The shell of a robot arm's large joint ties a drive to the next link. Datum: output face z = 0 and the joint axis; angles from the branch.
- Output bearing Ø100 × 13 at z 9 to 22, clamped from below by a nut, M102×1.
- Circular spline Ø85, z 30 to 40. Its steel ring is held at z = 40 by eight M4 screws (±25°, 70°, 115°, 160°) and four Ø4 dowels (±47.5°, 137.5°), all on Ø95, and brings in 200 N m.
- A Ø103.8 drive unit is lowered from the cap's end.
- Branch: axis square to the joint's at z = 60, mouth 74 mm out, Ø110 outside. It takes a Ø99.96 pilot, 11.5 deep, with a 3.6 mm nose of Ø98.96, a Ø3 pin on Ø92 toward 90°, and eighteen radial M3 screws 6 mm in, the first 10° from the pin, under a 1 mm band.
- Cover: on a plane tilted 21°, through z = 96 on the axis, highest over the branch.
- A trim strip, 34 × 1.5 mm, lies opposite the branch, its face 1.5 mm below the barrel's.
- Plugged cables pass from branch to cap.
- 1,500 a year; tools under 25,000 euros; IP54.

Barrel and branch in one piece would take a block of over 5 kg if milled, and a die-casting tool costs too much. So it is sand cast in A356 with one core, ordered as T6, then bored and drilled in a jig.

The bores step inward from both ends. From below come the nut's thread and the bearing seat, which starts at z = 9.6: the bearing stands 0.6 mm proud, so the nut clamps it and not the housing. From above, a plain Ø104 bore guides the drive down to the deck at z = 40.

Each dowel brings in 200 / (4 × 0.0475) = 1,050 N. Their holes are reamed together with the ring, so all four share it.

The branch is cored to Ø86 and leaves a 4 mm web round the main bore. A window 40 mm wide, from z = 48 to 97, lets the cables up to the cap. The barrel bulges to Ø122 at z = 53. Its wall is thinnest, about 3.4 mm, under the strip at the nut's thread; at the rim's high side it is about 4.8 mm over the branch and 4.0 mm beside it.

The part in CadQuery (millimetres):

```python
"""Large housing."""

import math
import cadquery as cq

EDGE, LEAD_IN = 0.3, 0.5
PITCH = {2: 0.4, 2.5: 0.45, 3: 0.5, 4: 0.7, 6: 1, 8: 1.25}
SLANT = 21  # of the plane between housing and cover
NOSE_STEP, NOSE_L, NOSE_RAMP = 0.5, 3.5, 0.85  # the O-ring sits on a smaller nose, and passes the screw holes unsqueezed
FACE_HOLE_PLAY = 0.6  # with holes and seating faces of both pieces at their limits, the draw is 0.01 to 0.29
BEAD_W, BEAD_DEEP = 0.7, 0.6  # holds each sealing band
PIN_D = 3
PIN_L = 8
CARRIER_ANGLES = [side * a for a in (25, 70, 115, 160) for side in (1, -1)]  # uneven: the cartridge fits one way only
RING_DOWEL_ANGLES = [side * a for a in (47.5, 137.5) for side in (1, -1)]  # between the carrier screws
NUT_RELIEF = 1.5
BEARING_PROUD = 0.6  # the output bearing stands out of its seat, so that its nut can't reach the housing's step


class LARGE:
    """Base, shoulder and elbow. z runs from the housing's output face to the cap, x toward the branch."""

    belly_r, belly_z, barrel_arc = 61, 53, 390
    branch_d, branch_z, branch_x, blend = 110, 60, 74, 7
    split_z, top_z = 96, 131
    strip_w, strip_t, strip_corner, strip_sunk = 34, 1.5, 8, 1.5
    band_w, band_t = 10.5, 1  # wide enough to cover the screw heads under it on every face
    # Everything below lies inside
    spigot_d, socket_deep, throat_d, pin_pcd = 100, 11.5, 86, 92
    face_screws, face_screw, face_screw_at = 18, (3, 10), 6
    bore_d, web_d, window = 104, 112, (40, 48, 97)  # window: width, from z, to z
    nut_d = 102
    roller, roller_z, roller_land = (70, 100, 13), 9, (82, 88)
    spline_d, spline_z, gear_top = 85, 30, 40
    gear_ring_t, ring_dowel = 4.5, (4, 10)
    carrier_flange, carrier_pcd, carrier_screw = 3.5, 95, (4, 16)


def polar(r, angle):
    return r * math.cos(math.radians(angle)), r * math.sin(math.radians(angle))


def spaced(count, first=0):
    return [first + k * 360 / count for k in range(count)]


def turned(workplane, corners):
    """A solid round piece about the workplane's y axis, from corners (diameter, height)."""
    points = [(0, corners[0][1]), *[(d / 2, z) for d, z in corners], (0, corners[-1][1])]
    return workplane.polyline(points).close().revolve(360, (0, 0), (0, 1))


def barrel_r(j, z):
    return j.belly_r - j.barrel_arc + math.sqrt(j.barrel_arc**2 - (z - j.belly_z) ** 2)


def barrel(j, less=0):
    """Runs on past both end faces."""
    low, middle, high = ((barrel_r(j, z) - less, z) for z in (-12, j.belly_z, j.top_z))
    return (
        cq.Workplane("YZ")
        .moveTo(0, low[1])
        .lineTo(*low)
        .threePointArc(middle, high)
        .lineTo(0, high[1])
        .close()
        .revolve(360, (0, 0), (0, 1))
    )


def saddle(j):
    """The branch from its band inward: lofted from a circle to the line where it flows into the barrel."""
    r, start = j.branch_d / 2, j.branch_x - j.band_w

    def on_barrel(rho, a):
        return math.sqrt((barrel_r(j, j.branch_z + rho * math.cos(a)) - 0.15) ** 2 - (rho * math.sin(a)) ** 2)

    def point(t, a):
        wide = r + j.blend * math.cos(a) ** 2 + 0.8 * (j.belly_r - r) * math.sin(a) ** 2
        lean, waist = (on_barrel(wide - 0.01, a) - on_barrel(wide, a)) / 0.01, r + 0.15 * (wide - r)
        poles = [(start, r), (on_barrel(wide, a) + lean * (wide - waist), waist), (on_barrel(wide, a), wide)]
        x, rho = (sum(w * p[i] for w, p in zip(((1 - t) ** 2, 2 * t * (1 - t), t * t), poles)) for i in (0, 1))
        return cq.Vector(x, rho * math.sin(a), j.branch_z + rho * math.cos(a))

    def loop(points):
        edge = cq.Edge.makeSpline(points, periodic=True, parameters=list(range(len(points) + 1)))
        return cq.Wire.assembleEdges([edge])

    def side(wires, ruled=False):
        """The lofted face alone, without the ends."""
        return cq.Solid.makeLoft(wires, ruled).Faces()[0]

    turns = [math.radians(a) for a in spaced(48, 180)]
    rings = [loop([point(k / 6, a) for a in turns]) for k in range(7)]
    root = loop([cq.Vector(2, 0.9 * p.y, j.branch_z + 0.9 * (p.z - j.branch_z)) for p in (point(1, a) for a in turns)])
    faces = [
        cq.Face.makeFromWires(rings[0]),
        side(rings),
        side([rings[-1], root], True),
        cq.Face.makeFromWires(root),
    ]
    return cq.Solid.makeSolid(cq.Shell.makeShell(faces))


def strip_recess(j):
    """Seen from the side opposite the branch: straight, and flared at both ends round the corners of the silver panels."""
    half, corner = j.strip_w / 2, j.strip_corner
    top = j.split_z - math.tan(math.radians(SLANT)) * math.sqrt(j.belly_r**2 - (half + corner) ** 2)
    panels = (
        cq.Workplane("YZ")
        .pushPoints([(half + 20, top / 2 - 0.2), (-half - 20, top / 2 - 0.2)])
        .rect(40, top - 2)
        .extrude(-j.belly_r - 1)
        .edges("|X")
        .fillet(corner)
    )
    return (
        cq.Workplane("YZ")
        .center(0, top / 2)
        .rect(2 * (half + 0.7 * corner), top + 10)
        .extrude(-j.belly_r - 1)
        .cut(panels)
        .cut(barrel(j, j.strip_t + j.strip_sunk))
    )


def branch_room(j, face):
    """The cored pocket in the branch, and the window through which the wires reach the cap."""
    wide, low, high = j.window
    window = (
        cq.Workplane("YZ", origin=(0, 0, (low + high) / 2))
        .rect(wide, high - low)
        .extrude(j.branch_x)
        .edges("|X")
        .fillet(wide / 4)
    )
    return (
        cq.Workplane(face)
        .circle(j.throat_d / 2)
        .extrude(j.branch_x - 0.4 * j.web_d)
        .cut(cq.Workplane("XY").circle(j.web_d / 2).extrude(j.top_z))
        .union(window)
    )


def housing_bore(j):
    step = j.roller_z + BEARING_PROUD
    relief, shoulder, clear = step - NUT_RELIEF, j.roller_z + j.roller[2], j.roller_land[1] + 2
    return turned(cq.Workplane("YZ"), [
        (j.nut_d, 0), (j.nut_d, relief), (j.nut_d + 0.3, relief), (j.nut_d + 0.3, step),
        (j.roller[1] + 2 * EDGE, step), (j.roller[1], step + EDGE), (j.roller[1], shoulder),
        (clear, shoulder), (clear, j.spline_z - 1), (j.spline_d, j.spline_z - 1),
        (j.spline_d, j.gear_top - EDGE), (j.spline_d + 2 * EDGE, j.gear_top),
        (j.bore_d, j.gear_top), (j.bore_d, j.top_z),
    ])


j = LARGE
branch_face = cq.Plane(origin=(j.branch_x, 0, j.branch_z), xDir=(0, 1, 0), normal=(-1, 0, 0))
band_seat = j.branch_d - 2 * j.band_t

# Barrel and branch between the output face and the slanted plane on which the cover meets the housing
reach = 100
rise = reach * math.tan(math.radians(SLANT))
between = (
    cq.Workplane("XZ")
    .polyline([(-reach, 0), (reach, 0), (reach, j.split_z + rise), (-reach, j.split_z - rise)])
    .close()
    .extrude(reach, both=True)
)
housing = barrel(j).union(saddle(j)).cut(strip_recess(j)).intersect(between)

# The band's seat
housing = housing.union(cq.Workplane(branch_face).circle(band_seat / 2).extrude(j.band_w))

# From the mouth inward: the pilot, a ramp, and the bore in which the O-ring seals
nose_d = j.spigot_d - 2 * NOSE_STEP
step = j.socket_deep - NOSE_L
socket = turned(
    cq.Workplane(cq.Plane(origin=(j.branch_x, 0, j.branch_z), xDir=(0, 0, 1), normal=(0, -1, 0))),
    [(j.spigot_d + 2 * LEAD_IN, 0), (j.spigot_d, LEAD_IN), (j.spigot_d, step), (nose_d, step + NOSE_RAMP), (nose_d, j.socket_deep)],
)
bead_groove = (
    cq.Workplane(branch_face)
    .workplane(offset=j.band_w - BEAD_W)
    .circle((band_seat + 1) / 2)
    .circle(band_seat / 2 - BEAD_DEEP)
    .extrude(BEAD_W)
)
housing = housing.cut(socket).cut(bead_groove).cut(branch_room(j, branch_face)).cut(housing_bore(j))

# Carrier screws
m, length = j.carrier_screw
deep = length - j.carrier_flange - j.gear_ring_t + 1.2
carrier_places = [polar(j.carrier_pcd / 2, a) for a in CARRIER_ANGLES]
gear_seat = cq.Workplane("XY", origin=(0, 0, j.gear_top))
core_holes = gear_seat.pushPoints(carrier_places).circle((m - PITCH[m]) / 2).extrude(-deep - 3 * PITCH[m])
threads = gear_seat.pushPoints(carrier_places).circle(m / 2).extrude(-deep)
housing = housing.cut(core_holes).cut(threads)

# These dowels take the gear's reaction into the housing, so the carrier and the read heads on it feel only the motor's torque
dowel, long = j.ring_dowel
dowel_holes = (
    gear_seat.pushPoints([polar(j.carrier_pcd / 2, a) for a in RING_DOWEL_ANGLES])
    .circle(dowel / 2)
    .extrude(-(long - j.gear_ring_t + 1))
)
housing = housing.cut(dowel_holes)

# Pin hole
pin_hole = (
    cq.Workplane(branch_face)
    .workplane(offset=j.socket_deep)
    .center(j.pin_pcd / 2, 0)
    .circle((PIN_D + 0.2) / 2)
    .extrude(PIN_L / 2 + 1)
)
housing = housing.cut(pin_hole)

# Face screws, countersunk from the band's seat
m = j.face_screw[0]
hole_d, sink = m + FACE_HOLE_PLAY, 2.24 * m + 0.2
face_screw = turned(
    cq.Workplane("XZ", origin=(j.branch_x - j.face_screw_at, 0, j.branch_z + band_seat / 2)),
    [(hole_d, -(band_seat - j.spigot_d) / 2 - 1), (hole_d, (hole_d - sink) / 2), (sink + 0.2, 0.1)],
)
for angle in spaced(j.face_screws):
    housing = housing.cut(face_screw.rotate((0, 0, j.branch_z), (1, 0, j.branch_z), angle))

result = housing
```
